A clarinet hangs on the player's right thumb through a small slide that can be moved along the body. This part locks the slide, and the player works it with bare fingers.

From the slide's outer face, going in:
- the slide is 2 mm thick and 7 mm wide, with a slot 3.2 mm wide;
- then comes a fixed base, 3.75 mm thick, which may be tapped;
- the wooden body lies right behind the base and must not be touched.

Above the slide, the thumb plate comes within 7 mm of this part's axis at one end of the travel.

The slide must not slip under 10 N along the body. The part is handled daily with damp hands. Make 4,000 a year.

Finger-tight is all the clamping there is, so I start from a torque of 0.1 N·m. On an M3 thread that gives about 100 / (0.2 × 3) = 170 N, and at a friction of 0.15 the slide holds 25 N against the 10 N asked.

The screw is turned from nickel silver bar in one piece and silver-plated. Its M3 × 0.5 thread is 5.2 mm long: 2 mm passes the slide, 3.2 mm engages the base, and 0.55 mm stays free above the wood.

A 6 mm collar, 1 mm thick, bears on both sides of the slot and lifts the head off the slide, so fingertips can get round it. The head is 10 mm across with a 2 mm edge, which clears the thumb plate, and its top is slightly domed. The edge is smooth, so wet fingers have to pinch harder.

The model, in FreeCAD:

```python
"""Clamp screw."""

import math

import FreeCAD as App
import Part
from FreeCAD import Vector

CLAMP_D = 3
CLAMP_LENGTH = 5.2
CLAMP_COLLAR = 6
CLAMP_HEAD_D = 10
CLAMP_DOME_R = 13

dome_x = CLAMP_HEAD_D / 4
dome_z = 4 - CLAMP_DOME_R + math.sqrt(CLAMP_DOME_R**2 - dome_x**2)

top = Vector(0, 0, 4)
rim = Vector(CLAMP_HEAD_D / 2, 0, 3)

outline = Part.makePolygon([
    top,
    Vector(0, 0, -CLAMP_LENGTH),
    Vector(CLAMP_D / 2 - 0.4, 0, -CLAMP_LENGTH),
    Vector(CLAMP_D / 2, 0, 0.4 - CLAMP_LENGTH),
    Vector(CLAMP_D / 2, 0, 0),
    Vector(CLAMP_COLLAR / 2, 0, 0),
    Vector(CLAMP_COLLAR / 2, 0, 1),
    Vector(CLAMP_HEAD_D / 2, 0, 1),
    rim,
])
dome = Part.Arc(rim, Vector(dome_x, 0, dome_z), top).toShape()

profile = Part.Face(Part.Wire(outline.Edges + [dome]))
result = profile.revolve(Vector(0, 0, 0), Vector(0, 0, 1), 360)

Part.show(result)
```
